A probe positioner's saddle, 78 mm long and closed by a plate at each end, runs 25.4 mm on crossed rollers and needs a race bar along each side of its underside. Measured from the slide's centreline and the saddle's seat face, the running face is 19.8 mm out and the rollers, 2 mm across in a 62 mm cage, run 4 mm down in a 1 mm gap to the fixed bar; M2.5 threads lie 23.8 mm out, three at 25.4 mm pitch about the middle, and the foot passes 8.6 mm below the seat. On one side the back rests on a shoulder 27.8 mm out, on the other three set screws push it inward, 4 mm down, to remove all play, and at mid travel three 3.2 mm holes through the foot let a key reach that bar's screws; the cage moves half as far as the saddle, and 300 positioners a year use two bars each.

The bar has to be a hard race and also the part that is moved to set the preload. It is milled from 440C, hardened and ground, since the rollers' line contact would dent soft metal. The section is 8 x 8 mm: the width fills the space from running face to shoulder, and the height leaves 0.6 mm over the foot. A cap head standing out below would strike the foot, so the three heads are sunk 0.2 mm. Their 2.9 mm holes give an M2.5 screw 0.2 mm to each side, which lets the bar slide inward before it is tightened. The 90° groove runs at mid height, in line with the set screws, so their push does not tip the bar. Over the travel the cage sweeps 62 + 12.7 = 74.7 mm, which the 78 mm length covers. Countersunk groove ends lead the rollers in.

CAD program (CadQuery, mm):

```python
"""X outer way, drawn upside down: the face that seats on the saddle is z = -4, and the screw heads sink into the top.

The grooved face is y = 0, and x runs along the bar from its middle.
"""

import math
import cadquery as cq

SADDLE_L = 78
WAY_GAP = 1
ROLLER_D = 2
VEE_DEPTH = ROLLER_D / math.sqrt(2) - WAY_GAP / 2
RELIEF_W, RELIEF_DEPTH = 0.4, 1  # in the groove's root: it frees the grinding wheel and holds grease
WAY_CHAMFER, WAY_END_CHAMFER, VEE_LEAD_IN = 0.2, 0.4, 1.7  # a countersink at each end of a groove leads the rollers in
SCREW_HOLE, SCREW_HEAD_HOLE = 2.9, 5
HEAD_SUNK = 0.2
SIDES = (-1, 1)

way_w = 8
way_h = 8
way_screw = 2.5
way_holes = 4  # from the grooved face

length = SADDLE_L
holes = (3, 25.4)  # count and pitch

half = way_h / 2
bar = (
    cq.Workplane("YZ")
    .polyline([(-way_w, -half), (0, -half), (0, -VEE_DEPTH), (-VEE_DEPTH, 0), (0, VEE_DEPTH), (0, half), (-way_w, half)])
    .close()
    .extrude(length / 2, both=True)
    .faces("<Z or >Z")
    .edges("|X")
    .chamfer(WAY_CHAMFER)
)
bar = bar.cut(cq.Workplane("XY").box(length, 2 * RELIEF_DEPTH, RELIEF_W))

for side in SIDES:
    end = side * length / 2
    countersink = (
        cq.Workplane("XY")
        .polyline([(end, 0), (end + side * VEE_LEAD_IN, 0), (end, -VEE_LEAD_IN)])
        .close()
        .revolve(360, (end, 0), (end, 1))
    )
    bar = bar.cut(countersink)

end_chamfers = (
    cq.Workplane("XY")
    .pushPoints([(side * length / 2, 0) for side in SIDES])
    .polygon(4, 2 * WAY_END_CHAMFER)
    .extrude(half, both=True)
)
bar = bar.cut(end_chamfers)

count, pitch = holes
bar = (
    bar.copyWorkplane(cq.Workplane("XY", origin=(0, -way_holes, half)))
    .rarray(pitch, 1, count, 1)
    .cboreHole(SCREW_HOLE, SCREW_HEAD_HOLE, way_screw + HEAD_SUNK)
)

result = bar
```
